Two Peltier modules heat and cool a shaker's tube block. This part takes their waste heat and carries all that stands above it on the orbiting platform. 2,000 a year.

Millimetres: x, y from the platform's middle, z from the carrier's top.

- Modules: 40 × 40 at (±25.2, 0), on a flat face at z 36.9. They draw 120 W.
- M3 threads in that face: contact plate (±25.2, ±24), skirt (±46.8, ±32.5), sensor board (±25.2, 39).
- The plate with its foam covers 102 × 64. Beside it a cut-out, 7 × 15, lies at (-55.5, 8).
- Carrier: M4 at (±65.5, -10) and (±65.5, 28). Screw heads stand 2.1 above it at (0, -32) and (±44, 16).
- A 4 mm drain pipe passes down at (32.4, -35).
- Air is drawn along y into a duct starting at y 51; the platform moves 1.5 every way.
- Side load up to 62 N, 25 times a second; a hand adds 50 N downward.

The air runs one way, from front to rear, so the section can be the same all along. That suits an extrusion in 6063-T6, sawn to 96 mm. This leaves 1.5 mm to the duct at the end of the orbit. The top is then faced flat for the modules.

Fifteen fins hang from a 7 mm base. They offer 15 × 2 × 26.4 × 96 mm = 0.076 m² to the air. They end 3.5 mm above the carrier and so clear its screw heads by 1.4 mm.

The fins stand 7.2 mm apart. The threads for plate, skirt and board lie midway between two fins, so drill and tap come out in a free gap. The drain pipe passes through such a gap too, 4.8 mm wide at its narrowest.

The body is 120 mm wide, which leaves 9 mm beside the foam for the cut-out. Two 3 mm legs with feet carry the load: 31 N × 30 mm over 96 × 3² / 6 = 144 mm³ gives 6.5 MPa.

The model, in CadQuery:

```python
"""Heat sink."""

import cadquery as cq

CARRIER_Z = 73
CARRIER_T = 12
CONTACT_Z = 135.5
PLATE = (98, 60, 10)
PELTIER = (40, 3.6)
PLATE_Z = CONTACT_Z - PLATE[2]
SINK_Z, SINK_TOP = CARRIER_Z + CARRIER_T, PLATE_Z - PELTIER[1]
SINK, SINK_BASE, SINK_LEG, SINK_FOOT, FINS, FIN_PITCH = (120, 96), 7, 3, (11, 4), 15, 7.2
PELTIER_X = 3.5 * FIN_PITCH
CLAMPS = [(i * PELTIER_X, j * 24) for i in (-1, 1) for j in (-1, 1)]
SKIRT_SCREWS = [(i * 6.5 * FIN_PITCH, j * 32.5) for i in (-1, 1) for j in (-1, 1)]
SINK_SCREWS = [(i * (SINK[0] + SINK_FOOT[0]) / 2, y) for i in (-1, 1) for y in (-10, 28)]
DRAIN_AT = (4.5 * FIN_PITCH, -35)
CODE_BOARD_Y = 39
CODE_SCREWS = [(i * PELTIER_X, 0) for i in (-1, 1)]
SINK_TAPS = CLAMPS + SKIRT_SCREWS + [(x, CODE_BOARD_Y + y) for x, y in CODE_SCREWS]


def sink_section():
    half, top = SINK[0] / 2, SINK_TOP - SINK_Z
    root = top - SINK_BASE
    leg = [(half - SINK_LEG, root), (half - SINK_LEG, 0), (half + SINK_FOOT[0], 0), (half + SINK_FOOT[0], SINK_FOOT[1]), (half, SINK_FOOT[1]), (half, top)]
    fin_xs = [(i - (FINS - 1) / 2) * FIN_PITCH for i in range(FINS)]
    fins = [(x + dx, z) for x in fin_xs for dx, z in ((-1.2, root), (-0.75, 3.5), (0.75, 3.5), (1.2, root))]
    return fins + leg + [(-x, z) for x, z in reversed(leg)]


sink = (
    cq.Workplane("XZ")
    .polyline(sink_section())
    .close()
    .extrude(SINK[1] / 2, both=True)
    .copyWorkplane(cq.Workplane("XY", origin=(0, 0, SINK_TOP - SINK_Z)))
    .pushPoints(SINK_TAPS)
    .hole(3, SINK_BASE + 1)
    .pushPoints(SINK_SCREWS + [DRAIN_AT])
    .hole(4.5)
)

result = sink
```
